Inside a robot's wrist, the last bevel gear must drive the reducer that turns the tool. This piece links them. Distances run along its axis from the apex of the bevel pair, in mm.

- Bevel gear: bore 20 with two 6 wide keyways, 180° apart; it fills 19.5 to 36, with a 1 mm setting shim behind it. Its keys are 6 high and 14 long.
- Two reducer gears, opposite each other at 51 centres: module 1.5, 34 teeth, from 37 to 45.
- Two 25 × 47 × 12 bearings, at 47 to 59 and 86 to 98. The second locates the piece, the first floats in its housing; a loose spacer keeps them apart.
- Free room ends at 12 toward the apex and at 105 toward the tool.
- 24 N m continuous, 48 N m peak, in grease.
- Yearly need: 1,500.

There is no axial room for a separate gear with a hub, so shaft and gear are one piece of 16MnCr5, turned, hobbed, case-hardened and ground at the fits.

The mates fix 34 teeth. They run from 37 to 46 mm, and their rear face is also the shoulder for the bevel gear's shim. On the other side a 32 mm collar, 1 mm long, meets the first bearing. Bearing, spacer and second bearing then stack up to a circlip at 98 mm, so the second can locate everything.

The bevel gear sits on a 20 mm end with two keys and a circlip. At peak each key carries half the torque, 24 / 0.010 = 2,400 N on 2.5 × 14 mm, or 69 MPa. Between the key seats a 13 mm core remains. Taken alone, it would see 111 MPa at peak.

The shaft starts at 15 mm, which leaves 1.6 mm beyond the key seats and 3 mm of clearance. At the tool end it stops at 102 mm, also 3 mm clear.

CAD program (build123d, mm):

```python
"""J6 sun."""

import math
from collections import namedtuple
from build123d import *

HAND = 215
DRAFT = 1.5
LEAD_IN = 0.8
SEAT = 0.012
FLOAT = 0.02
BACKLASH = 0.04
PITCH = {3: 0.5, 4: 0.7, 5: 0.8, 6: 1, 8: 1.25, 10: 1.5, 12: 1.75, 16: 2, 20: 2.5, 33: 2}
Key = namedtuple("Key", "wide high long seat way turns")
KEYS = {20: Key(6, 6, 14, 3.5, 2.8, (0, 180)), 35: Key(10, 6, 18, 3.7, 2.4, (0,)), 49: Key(14, 6, 20, 4, 2.1, (0,))}
KEY_TIGHT = 0.02  # seats P9
Circlip = namedtuple("Circlip", "d groove wide thick rim")  # DIN 471 on a shaft, DIN 472 in a bore
SHAFT_CLIP = Circlip(20, 19, 1.3, 1.2, 24.2)
SUN_CLIP = Circlip(25, 23.9, 1.3, 1.2, 29.9)
BEARINGS = {"6004": (20, 42, 12), "6005": (25, 47, 12), "6007": (35, 62, 14), "6010": (50, 80, 16), "6013": (65, 100, 18),
            "6807": (35, 47, 7), "6816": (80, 100, 10), "6820": (100, 125, 13), "6911": (55, 80, 13)}
Gear = namedtuple("Gear", "module teeth start stop")
Turned = namedtuple("Turned", "start outside bore gears", defaults=[(), ()])
Reducer = namedtuple("Reducer", "flange_d flange body_d spigot output pin_circle pins pin_d throw race bore module sun crank cranks "
                                "face case_circle case_screw case_count carrier_circle carrier_screw carrier_angles face_seal disc rated dowel dowel_at port", defaults=[None])


def level(z, x=0, y=0):
    """Plan view: spots are (x, y), the normal points up."""
    return Plane((x, y, z), (1, 0, 0), (0, 0, 1))


def polar(r, angle, x=0, y=0):
    return x + r * math.cos(math.radians(angle)), y + r * math.sin(math.radians(angle))


def oblong(u0, u1, v0, v1):
    return [(u0, v0), (u1, v0), (u1, v1), (u0, v1)]


def clip_groove(clip, face, way=1):
    """Diameter and ends of a circlip's groove, which begins at a face."""
    return clip.groove, *sorted((face, face + way * clip.wide))


WRIST_BOLTS = [group + 13 * k for group in (0, 90, 180, 270) for k in range(-2, 3)]
WRIST_REDUCER = Reducer(208, 22, 164, 10, 48, 146, 46, 4, 0.8, 9, 47 + FLOAT, 1.5, 34, 34, (45, 225), 8, 186, 8, 12, 130, 8,
                        WRIST_BOLTS, 100, 10, 1000, 6, polar(65, -45))
WAIST_END = 29
WRIST_MODULE = 2
Mitre = namedtuple("Mitre", "module teeth face bore hub shoulder back recess topped", defaults=[None, None])
SMALL_MITRE = Mitre(2.5, 20, 10, 20, 32, 28, 36)
SHIM = 1  # behind the bevel gear, picked on the bench to give the backlash
SMALL_BEARING = SMALL_MITRE.back + SHIM
SIDE_TEETH = 48
LAY_Z = -WRIST_MODULE * SIDE_TEETH
TOOL_THICK = 14
J6_SEAT = TOOL_THICK + WRIST_REDUCER.output - HAND
J6_KEY = 26.6
J6_TIP = 15  # leaves a wall of 1.6 beyond the key seats
J6_UPPER, J6_LOWER = (LAY_Z - J6_SEAT + z for z in (-WRIST_REDUCER.spigot, WAIST_END))  # where the two bearings begin: the first floats, the second locates
J6_SUN = Turned(J6_TIP, [(20 + SEAT, SMALL_BEARING), (54, 46), (32, J6_UPPER), (25 + SEAT, 102)], (), [Gear(1.5, WRIST_REDUCER.sun, SMALL_BEARING, 46)])


def outline(corners, r=0):
    """A polygon with round corners; a third number on a corner is its own radius."""
    with BuildSketch() as sketch:
        with BuildLine():
            turn = sum(a[0] * b[1] - a[1] * b[0] for a, b in zip(corners, [*corners[1:], corners[0]]))
            Polyline(*[corner[:2] for corner in (corners if turn > 0 else corners[::-1])], close=True)
        make_face()
        for corner in corners:
            if radius := corner[2] if len(corner) > 2 else r:
                fillet(sketch.vertices().sort_by_distance((*corner[:2], 0))[0], radius)
    return sketch.sketch


def slab(plane, corners, r, height, slope=DRAFT, edge=0, inset=0):
    """An outline, or a sketch, drawn out from a plane with draft, its far edge rounded."""
    with BuildPart() as part:
        with BuildSketch(plane):
            add(corners if isinstance(corners, Sketch) else outline(corners, r))
            if inset:
                offset(amount=-inset)
        extrude(amount=abs(height), dir=plane.z_dir * math.copysign(1, height))
        if slope:
            walls = [face for face in part.faces() if abs(face.normal_at().dot(plane.z_dir)) < 0.01]
            draft(walls, plane if height > 0 else -plane, slope)
        if edge:
            fillet(part.faces().sort_by(Axis(plane.origin, plane.z_dir * height))[-1].edges(), edge)
    return part.part


def spun(plane, profile):
    """A profile of (radius, height, corner radius) turned about a plane's normal."""
    with BuildPart() as part:
        with BuildSketch(Plane(plane.origin, plane.x_dir, -plane.y_dir)):
            add(outline(profile))
        revolve(axis=Axis(plane.origin, plane.z_dir))
    return part.part


def rod(plane, d, start, stop):
    return spun(plane, oblong(0, d / 2, start, stop))


def ring(inside, outside, start, stop):
    return spun(Plane.XY, oblong(inside / 2, outside / 2, start, stop))


def drilled(*rows):
    """The rooms of rows of holes; a tap drill goes three pitches past its thread."""
    rooms = []
    for row in rows:
        r = row.d / 2
        profile = [(0, 0), (r, 0), (r, row.depth), (0, row.depth)]
        if row.kind == "tap":
            core, floor = r - PITCH[row.d] / 2, row.depth + math.copysign(3 * PITCH[row.d], row.depth)
            profile[3:] = [(core, row.depth), (core, floor), (0, floor)]
        hole = spun(Plane.XY, profile)
        rooms += [row.plane.location * Pos(*spot) * hole for spot in row.spots]
    return rooms


def contour(start, steps, way=1):
    """(radius, z) along a stepped shaft (way 1) or bore (way -1), every outer corner chamfered."""
    points, low = [], start
    for k, (d, high) in enumerate(steps):
        r = d / 2
        drops = [way * (r - steps[n][0] / 2) if 0 <= n < len(steps) else 2 * LEAD_IN for n in (k - 1, k + 1)]
        a, b = (min(LEAD_IN, max(drop, 0) / 2) if r else 0 for drop in drops)
        points += [(r - way * a, low), (r, low + a)] if a else [(r, low)]
        points += [(r, high - b), (r - way * b, high)] if b else [(r, high)]
        low = high
    return points


def whole_bore(sizes):
    stop = sizes.outside[-1][1]
    return list(sizes.bore) if sizes.bore and sizes.bore[-1][1] == stop else [*sizes.bore, (0, stop)]


def half_tooth(module, teeth, r):
    """Half the angle, in degrees, of a 20 degree involute tooth at radius r."""
    pressure = math.radians(20)
    there = math.acos(min(1, module * teeth / 2 * math.cos(pressure) / r))
    return math.degrees((math.pi / 2 - BACKLASH / module) / teeth + math.tan(pressure) - pressure - math.tan(there) + there)


def gear_outline(module, teeth):
    """A spur gear with a tooth on +x."""
    pitch = module * teeth / 2
    root, tip = pitch - 1.25 * module, pitch + module + 0.1
    foot = max(root, pitch * math.cos(math.radians(20)))
    flank = [(r, half_tooth(module, teeth, r)) for r in (foot, (foot + tip) / 2, tip)]
    edges = []
    for k in range(teeth):
        turn = 360 * k / teeth
        rise, fall = ([polar(r, turn + way * half) for r, half in flank] for way in (-1, 1))
        before, after, following = (polar(root, turn + angle) for angle in (-flank[0][1], flank[0][1], 360 / teeth - flank[0][1]))
        edges += [Edge.make_three_point_arc(*rise), Edge.make_line(rise[2], fall[2]), Edge.make_three_point_arc(*fall[::-1]), Edge.make_line(after, following)]
        if foot > root:
            edges += [Edge.make_line(before, rise[0]), Edge.make_line(fall[0], after)]
    return Face(Wire(edges))


def key_floors(d, z):
    """The floors of the key seats at one place of a shaft."""
    return [Plane(Rot(0, 0, turn) * Plane((d / 2 - KEYS[d].seat, 0, z), (0, 0, 1), (1, 0, 0)).location) for turn in KEYS[d].turns]


def key_seats(d, z):
    half = (KEYS[d].wide - KEY_TIGHT) / 2
    end = KEYS[d].long / 2 + half
    return [slab(floor, oblong(-end, end, -half, half), half - 0.05, KEYS[d].high, 0) for floor in key_floors(d, z)]


def mitre_front(mitre):
    """From the apex to the flat inside the small end of the teeth."""
    cone = mitre.module * mitre.teeth / math.sqrt(2)
    return round((cone + 1.25 * mitre.module) * (1 - mitre.face / cone) / math.sqrt(2), 1)


def keyway_room(way):
    return slab(level(way.start), oblong(-way.high * way.both, way.high, -way.wide / 2, way.wide / 2), 0, way.stop - way.start, 0)


MITRE_CLIP = clip_groove(SHAFT_CLIP, mitre_front(SMALL_MITRE), -1)
J6_CLIPS = (MITRE_CLIP, clip_groove(SUN_CLIP, J6_LOWER + BEARINGS["6005"][2]))
sizes = J6_SUN
keyway = None
relief = None
keys = [(SMALL_MITRE.bore, J6_KEY)]
clips = J6_CLIPS
holes = ()

with BuildPart() as part:
    with BuildSketch(Plane.XZ):
        add(outline(contour(sizes.start, sizes.outside) + contour(sizes.start, whole_bore(sizes), -1)[::-1]))
    revolve(axis=Axis.Z)
    for gear in sizes.gears:
        with BuildSketch(level(gear.start)):
            Circle(gear.module * (gear.teeth / 2 + 2))
            add(gear_outline(gear.module, gear.teeth), mode=Mode.SUBTRACT)
        extrude(amount=gear.stop - gear.start, mode=Mode.SUBTRACT)
    if keyway:
        add(keyway_room(keyway), mode=Mode.SUBTRACT)
    if relief:
        add(rod(Plane.XY, *relief), mode=Mode.SUBTRACT)
    if keys or holes:
        add([*(seat for key in keys for seat in key_seats(*key)), *(ring(d, d + 4, *ends) for d, *ends in clips), *drilled(*holes)], mode=Mode.SUBTRACT)

result = part.part
```
